Workers put crates and cartons on the flat top of a transport cart. This part is that surface. Take its centre as the datum.

- Fits inside an edge band that measures 516 x 976 mm inside, with 43 mm corner radii.
- Lies on 6 mm ribs: two lengthwise at ±87, and five crosswise at 0, ±200 and ±345.
- A mast stands on it, centred 420 mm forward. Four M8 screws on 100 x 45 come up from below through a stiffening plate.
- A connector of 44 x 18 mm passes through, centred 399 mm forward.
- Carries 500 kg, spread out. Hands and crates slide over it, so nothing may stand up.
- Whole cart under 120 kg, so weight counts.
- Dry indoor use. 200 pieces a year.

With ribs below, the plate spans at most 194 mm between their faces, and only its corners hang free, 140 mm beyond the last rib. The load of 4.9 kN spread over the deck is about 0.01 N/mm². A strip of such a corner, taken as a cantilever, then sees some 37 MPa in 4 mm of steel.

So the spread load doesn't set the thickness; the feet of crates do. I take S355 for its higher yield against dents, and 4 mm because the plate alone already weighs 15.7 kg. At 8 mm it would weigh twice that. How it takes a heavy, narrow foot is still to be tested.

The blank is laser-cut and stays flat, with no bend. Four 9 mm holes pass the mast's screws, and a 47 x 21 mm window leaves 1.5 mm round the connector. Both lie under the mast, so the load surface has no openings.

CAD program (build123d, mm):

```python
"""Deck plate."""

from build123d import *

SIDES = (1, -1)  # left, right
ENDS = (-1, 1)  # front, rear
CORNERS = [(s, e) for e in ENDS for s in SIDES]
CLEAR = {3: 3.4, 4: 4.5, 5: 5.5, 6: 6.6, 8: 9}  # clearance holes, ISO 273
WIDTH = 520
DECK_L = 980
DECK_R = 45
DECK_T = 4
BAND_T = 2
MAST_Y = -420
MAST_PORTS = [(s * 50, e * 22.5) for s, e in CORNERS]
MAST_CABLE_Y = 21
PLUG_Y = MAST_Y + MAST_CABLE_Y
PLUG_L = 44
PLUG_W = 18


def mast_foot_holes(y):
    return [(px, y + py) for px, py in MAST_PORTS]


with BuildPart() as deck:
    with BuildSketch():
        RectangleRounded(WIDTH - 2 * BAND_T, DECK_L - 2 * BAND_T, DECK_R - BAND_T)
    extrude(amount=DECK_T)
    with Locations(*mast_foot_holes(MAST_Y)):  # under the mast
        Hole(CLEAR[8] / 2)
    with BuildSketch():
        with Locations((0, PLUG_Y)):
            RectangleRounded(PLUG_L + 3, PLUG_W + 3, 4)
    extrude(amount=DECK_T, mode=Mode.SUBTRACT)

result = deck.part
```
